A stator slot, already lined with insulating film and filled with wire, has to be closed at its mouth so that no wire can spring out into the rotor, which turns at 24.7 mm from the axis. Tooth lips overhang the slot at 26 mm from the axis and leave a 2 mm opening between them. Between the lined sides the slot is 3.32 mm wide at the lips and 4.24 mm wide at 29.5 mm. The core is 90 mm long, and the lining stands out 3 mm at each end. The piece goes in lengthwise together with the coils and is varnished in place. It must also insulate the wires from the lips at 380 V. Yearly need: 36,000, at 24 per motor.

A flat strip would cover the mouth but leave a seam along each edge, where a wire could reach the steel lips. I make a channel instead. Its web lies under the lips and its two legs run 3.5 mm down inside the lining, so the leakage path has to go round the lap.

The web is 3.32 mm wide over a 2 mm mouth, so it overlaps the lip by 0.66 mm at each side, rounded corner included. The wires press the legs outwards against the lining, which holds the piece until the varnish sets.

Polyester film of 0.25 mm is enough for the voltage, and a channel leaves its inside free for copper, where a solid wedge would fill it. The film is die-cut and hot-folded with 0.5 mm outer corners. At 96 mm it is as long as the lining and protects the wires past both ends of the core.

The model, in FreeCAD:

```python
"""Slot wedge. A channel of the liner's film, whose legs lap inside the liner's."""

import FreeCAD as App
import Part
from FreeCAD import Vector
from math import cos, radians, tan

CORE_L = 90
SLOTS = 24
TOOTH_W = 3
SLOT_TOP_R = 26
LINER_T, LINER_CUFF, WEDGE_H, WEDGE_ROUND = 0.25, 3, 3.5, 0.5
LINER_L = CORE_L + 2 * LINER_CUFF


def slot_half_width(r, inset=0):
    """Half the width of a stator slot between parallel teeth."""
    half_pitch = radians(180 / SLOTS)
    return r * tan(half_pitch) - (TOOTH_W / 2 + inset) / cos(half_pitch)


def slot_corners(inset, *radii):
    flank = [(r, slot_half_width(r, inset)) for r in radii]
    return [Vector(r, -y, 0) for r, y in flank] + [Vector(r, y, 0) for r, y in flank[::-1]]


def slot_top(inset=0):
    """The top of a lined slot, under the tooth lips, moved in by inset."""
    corners = slot_corners(LINER_T + inset, SLOT_TOP_R + inset, SLOT_TOP_R + WEDGE_H)
    room = Part.Face(Part.makePolygon(corners + corners[:1])).extrude(Vector(0, 0, LINER_L))
    edges = [e for e in room.Edges
             if abs(e.Length - LINER_L) < 1e-6
             and abs(e.CenterOfMass.x - (SLOT_TOP_R + inset)) < 1e-6]
    return room.makeFillet(WEDGE_ROUND - inset, edges)


wedge = slot_top().cut(slot_top(LINER_T))

result = wedge
Part.show(result)
```
